- Lifts one edge of a safety shutter as a breaker is racked in.
- F is forward of the breaker's blade tips, H above the seat, X outward from the middle; all in mm.
- Seat: underside of a 3 mm body flange, with screw holes at X121, F103 and F120. Screws enter from above. Floor-bolt heads pass 9 mm below the seat.
- Shutter ear: X124 to X136, 2 mm thick, sprung down with 17 N. Its underside is at H8 when shut and H30 when open. Its front face moves from F-23.8 (isolated, still shut) to F26.2 (connected). At F0 it must be within 4 mm of open.
- Neighbours: slide rail at X137.5; ring transformer, 102 mm across, F48 to F78, centred at X85, H50; another body flange from F87, above H9; cradle tie at F-34.
- 3,000 operations; 1,500 pieces a year.

The shutter must stay down when isolated, yet be nearly open 23.8 mm of travel later. This calls for a steep ramp ahead of the blades: an upright web of 3 mm DC01 sheet, laser cut, with its foot folded in.

The web's sloping edge rises 30.5 mm over 34.5 mm, about 41°. In the isolated position its point already lies under the ear, 1.6 mm clear. When the blade tips arrive, the shutter is 2.7 mm short of open. The level top at H30 then carries it. Against 17 N, the slope pushes back with only 17 x tan 41.5° = 15 N, without friction.

The web stands at X133 to X136. That leaves 1.5 mm to the rail and 1 mm to the transformer. It ends 3 mm short of the body flange at F87, and the foot runs on below it to the screws.

The foot is tapped M4, so no screw head hangs toward the floor bolts.

CAD program (FreeCAD, mm):

```python
"""Shutter ramp left. The brief's F0 is y 40 here, its H0 is z 36, and its X runs toward -x."""

import math
import FreeCAD as App
import Part
from FreeCAD import Vector

LEFT = -1
SHEET = 3
SHUTTER_LIFT = 22
SHUTTER_EAR_Z = 66
RAMP_X, RAMP_SCREWS = 133, [(121, 143), (121, 160)]
BODY_Y, BODY_BOTTOM = (130, 392), 36
YZ = App.Rotation(Vector(1, 1, 1), 120)
XZ = App.Rotation(Vector(1, 0, 0), 90)


def outline(*corners):
    """A polygon; a third number rounds that corner."""
    points = [Vector(c[0], c[1], 0) for c in corners]
    starts, middles, ends = [], [], []
    for k, corner in enumerate(corners):
        point = points[k]
        radius = corner[2] if len(corner) > 2 else 0
        before = (points[k - 1] - point).normalize()
        after = (points[(k + 1) % len(points)] - point).normalize()
        half = before.getAngle(after) / 2
        starts.append(point + before * (radius / math.tan(half)))
        middles.append(point + (before + after).normalize() * (radius / math.sin(half) - radius) if radius else None)
        ends.append(point + after * (radius / math.tan(half)))
    edges = []
    for k, middle in enumerate(middles):
        edges.append(Part.LineSegment(ends[k - 1], starts[k]).toShape())
        if middle is not None:
            edges.append(Part.Arc(starts[k], middle, ends[k]).toShape())
    return Part.Face(Part.Wire(edges))


def handed(hand, *points):
    return [(hand * p[0], *p[1:]) for p in points]


def prism(sketch, origin, rotation, along):
    sketch.Placement = App.Placement(origin, rotation)
    return sketch.extrude(along)


hand = LEFT

# Lies along the slide rail, and lifts the shutter by its ear before the blades arrive; its rounded point lies 7.5 below the shut ear's underside
low, web, foot, (toe, heel) = SHUTTER_EAR_Z - SHUTTER_LIFT, RAMP_X + SHEET / 2, BODY_BOTTOM - SHEET / 2, (92, BODY_Y[0] - 2 * SHEET)

ramp = prism(
    outline((8.5, low - 8.5, 1), (26, low - 8.5, 3), (40, low), (heel, low), (heel, SHUTTER_EAR_Z, 3), (43, SHUTTER_EAR_Z, 3)),
    Vector(hand * web - SHEET / 2, 0, 0), YZ, Vector(SHEET, 0, 0))

# The section of a sheet bent along its middle line; the inside radius is one thickness
inner, outer = web - SHEET / 2, web + SHEET / 2
bottom, top = foot - SHEET / 2, foot + SHEET / 2
bend = prism(
    outline(*handed(hand, (114, bottom), (outer, bottom, 2 * SHEET), (outer, low + 5),
                    (inner, low + 5), (inner, top, SHEET), (114, top))),
    Vector(0, toe, 0), XZ, Vector(0, heel - toe, 0))

tab = prism(
    outline(*handed(hand, (114, heel), (128, heel), (128, 167, 3), (114, 167, 3))),
    Vector(0, 0, bottom), App.Rotation(), Vector(0, 0, SHEET))

part = ramp.multiFuse([bend, tab])
for x, y in handed(hand, *RAMP_SCREWS):
    part = part.cut(Part.makeCylinder(4 / 2, SHEET + 2, Vector(x, y, bottom - 1)))

result = part.removeSplitter()
Part.show(result)
```
